This cover closes the back of a robot hand over its circuit board and cables. Coordinates: x across, y from the mounting face, z up from the palm plate's upper face.

- Palm plate, 4 mm thick, with corners (±20, 94), (±37, 142), (50, 200), (50, 245), (-50, 259), (-50, 175).
- A Ø34 stem enters along y, centred on z = 0. The screws of its flange, heads at y = 14, must stay within reach of a key.
- Board 60 x 56 mm centred at (0, 192), 8 mm up; cables loop to about z = 36.
- Finger brackets 24 wide stand at x = -38, 0 and 38, their backs at y = 250, 243 and 236.
- Ø3.4 holes in the plate at (±30, 146) and (±38, 184), open from below.
- People may touch it; light knocks. 40 a year.

People work beside this hand, so the cover is one smooth body without edges, swelling from the stem to the knuckles. Forty a year do not justify a mould for such a shape. It is printed in PA12 powder with 2 mm walls, then smoothed and painted.

It begins at y = 76, which leaves 62 mm behind the flange screws for a key. At its highest it stands about 55 mm above the plate, well over the cable loops. Its rim reaches down beside the plate's edge with 0.5 mm of play, which locates it and hides the joint. For this the right side stands out to x = 59 in the sections at y = 210 and 250, and reaches about x = 54 at the plate's level at y = 210. With 55 in both it would reach only x = 50.3 there, inside the 50.5 mm cleared for the plate and its play: from about y = 196 to the cut at y = 214 no rim would be left, and the plate's edge would lie bare.

The finger end is cut off at 18°, following the staggered brackets. It stays more than 3 mm from the nearest one and is open there for the finger cables.

Four Ø7 bosses grow down from the roof to the plate. Their Ø2.3 holes, 11 mm deep, take thread-forming screws from below, so none show on the back.

The model, in FreeCAD:

```python
"""Palm shell."""

import math
import FreeCAD as App
import Part
from FreeCAD import Vector


def ring_of(pcd, count, start=0):
    return [polar(pcd / 2, start + 360 * k / count) for k in range(count)]


def polar(radius, angle):
    return radius * math.cos(math.radians(angle)), radius * math.sin(math.radians(angle))


def grid(xs, ys):
    return [(x, y) for x in xs for y in ys]


def both(size):
    return -size, size


ADAPTER_D = 34
PALM_Y = 94
PALM_WALL = 2
PALM_ROWS = [(76, -25, 25, -21, 25, 2.1), (96, -33, 32, -19, 34, 2.3), (130, -47, 43, -15, 43, 2.7),
             (170, -57, 52, -12, 52, 3.1), (210, -59, 59, -10, 55, 3.6), (250, -57, 59, -8, 51, 4)]  # y, x from and to, z from and to, fullness
PALM_FRONT, PALM_SLANT = 230, 18
FINGER_ROOTS = [(-38, 282), (0, 275), (38, 268)]
KNUCKLE_BACK = 32
SERVO_R = 12
PALM_BOSSES = grid(both(30), [146]) + grid(both(38), [184])


def smooth(points):
    """The section whose outline runs smoothly through the points."""
    curve = Part.BSplineCurve()
    curve.interpolate(Points=points, PeriodicFlag=True, Parameters=[float(k) for k in range(len(points) + 1)])
    return Part.Wire([curve.toShape()])


def palm_outline(grow=0):
    (x0, y0), _, (x1, y1) = FINGER_ROOTS
    side, neck = SERVO_R + grow, ADAPTER_D / 2 + 3 + grow
    return [(neck, PALM_Y), (37 + grow, 142), (x1 + side, 200), (x1 + side, y1 - KNUCKLE_BACK + 9), (x0 - side, y0 - KNUCKLE_BACK + 9), (x0 - side, 175), (-37 - grow, 142), (-neck, PALM_Y)]


def palm_body(wall):
    sections = []
    for k, (y, x0, x1, z0, z1, n) in enumerate(PALM_ROWS):
        a, b = (x1 - x0) / 2 - wall, (z1 - z0) / 2 - wall
        y += 0.5 * wall * ((k == len(PALM_ROWS) - 1) - (k == 0))
        points = [(c, s, (abs(c) ** n + abs(s) ** n) ** (1 / n)) for c, s in ring_of(2, 24, -90)]
        sections.append(smooth([Vector((x0 + x1) / 2 + a * c / size, y, (z0 + z1) / 2 + b * s / size) for c, s, size in points]))
    return Part.makeLoft(sections, True, False, False, 8)


room = palm_body(PALM_WALL)
for x, y in PALM_BOSSES:
    room = room.cut(Part.makeCylinder(3.5, 60, Vector(x, y, 0)))

shell = palm_body(0).cut(room)

# the slanted front
front = Part.makeBox(400, 100, 200, Vector(-200, 0, -100))
front.Placement = App.Placement(Vector(0, PALM_FRONT, 0), App.Rotation(Vector(0, 0, 1), -PALM_SLANT)) * front.Placement
shell = shell.cut(front)

# the open underside, with the way out for the adapter
adapter = ADAPTER_D / 2 + 1.5
outline = palm_outline(0.5) + [(-adapter, PALM_Y), (-adapter, 0), (adapter, 0), (adapter, PALM_Y)]
corners = [Vector(x, y, 0) for x, y in outline]
opening = Part.Face(Part.makePolygon(corners + corners[:1])).extrude(Vector(0, 0, -40))
shell = shell.cut(opening)

# screw holes in the bosses
for x, y in PALM_BOSSES:
    shell = shell.cut(Part.makeCylinder(2.3 / 2, 11, Vector(x, y, 0)))

result = shell.removeSplitter()
Part.show(result)
```
